A short upright paint roller needs a cap in each end of its core, to serve as its bearing. The roller turns on its axle and also slides up and down it.

- The core is a plastic tube, 38 mm bore, 41 mm outside and 55 mm long, with pile to 67 mm across.
- The axle is 5.4 mm plain rod; at the top of the travel the upper cap runs 3 mm onto an M6 thread.
- A 6 mm cross rod lifts the roller by its lower cap. It touches along a line 10 to 17 mm from the axle's centre, and must not rub the pile.
- An O-ring 8 mm across on the axle's tip must keep the roller on.
- Sideways load: 25 N on each cap.
- It works in paint and is washed often. It must not work loose from the core.
- 4,000 a year.

PP sheds dried paint and runs on steel wet, and 4,000 a year carries a small mould. The bore is 6.3 mm at its narrowest: it clears the M6 thread, and the 8 mm O-ring can't pass. An 8 mm long hub spreads the 25 N to about 0.6 MPa.

The lifting rod needs a flat track, so the flange is 43 mm across and flat outside a 28 mm dish. At 17 mm from the centre the rod lies wholly on the flat, and at 10 mm it bridges the dish. The 1.8 mm flange also holds the rod that far off the pile. The hub lies 2 mm deep in the dish, out of the rod's way, with four thin ribs round it.

The skirt is 38.3 mm across for a 38 mm core, with a tapered lead and twelve small knurls that bite in and stop it turning. Walls are about 1.8 mm throughout, with draft.

CAD program (CadQuery, mm):

```python
"""Side roller cap."""

import cadquery as cq

CORE_BORE = 38
CAP_D, CAP_T = 43, 1.8
CAP_SKIRT_L, CAP_GRIP, CAP_KNURLS, CAP_KNURL_H = 9, 0.3, 12, 0.2  # a straight knurl bites into the core
CAP_DISH_D, CAP_DISH_H, CAP_RIBS, CAP_RIB_T = 28, 5, 4, 1
CAP_HUB_L, CAP_HUB_SINK = 8, 2  # the hub lies sunk in the dish
SIDE_CAP_BORE = 6.3
DRAFT, ROOT_R = 1, 0.7
bore = SIDE_CAP_BORE

skirt, hub = (CORE_BORE + CAP_GRIP) / 2, bore / 2 + CAP_T
floor, hub_top, hub_end = CAP_T - CAP_DISH_H, CAP_T - CAP_HUB_SINK, CAP_T - CAP_HUB_SINK - CAP_HUB_L
dish, slope, lean, lead, knurl_r = CAP_DISH_D / 2, 1, 0.07, 2, 0.6

points = [
    (bore / 2, floor - CAP_T / 2), (bore / 2 + lean, hub_top), (hub - lean, hub_top), (hub, floor),
    (dish - slope, floor), (dish, CAP_T), (CAP_D / 2 - lean / 2, CAP_T), (CAP_D / 2, 0), (skirt, 0),
    (skirt - lean, lead - CAP_SKIRT_L), (skirt - 0.5, -CAP_SKIRT_L),
    (skirt - CAP_T + 2 * lean, -CAP_SKIRT_L), (skirt - CAP_T, 0), (dish + CAP_T - 0.4, 0),
    (dish + CAP_T - 0.4 - slope, floor - CAP_T), (hub, floor - CAP_T), (hub - lean, hub_end),
    (bore / 2 + lean, hub_end),
]
half = (
    cq.Sketch()
    .polygon(points + points[:1])
    .vertices(cq.selectors.BoxSelector((hub - lean / 2, floor - CAP_T - lean, -1), (skirt - lean, lean, 1)))
    .fillet(ROOT_R)
)
piece = cq.Workplane("XZ").placeSketch(half).revolve(360, (0, 0, 0), (0, 1, 0))

ribs = (
    cq.Workplane("XY", origin=(0, 0, floor))
    .polarArray((hub + dish) / 2, 0, 360, CAP_RIBS)
    .rect(dish - hub + 1, CAP_RIB_T)
    .extrude(CAP_DISH_H / 2, taper=DRAFT)
)

knurl_l = CAP_SKIRT_L - lead - 1
knurl = cq.Solid.makeCone(knurl_r - 2 * lean, knurl_r, knurl_l, pnt=cq.Vector(0, 0, -knurl_l))
knurls = (
    cq.Workplane("XY")
    .polarArray(skirt + CAP_KNURL_H - knurl_r, 180 / CAP_KNURLS, 360, CAP_KNURLS)
    .eachpoint(knurl)
)

result = piece.union(ribs).union(knurls)
```
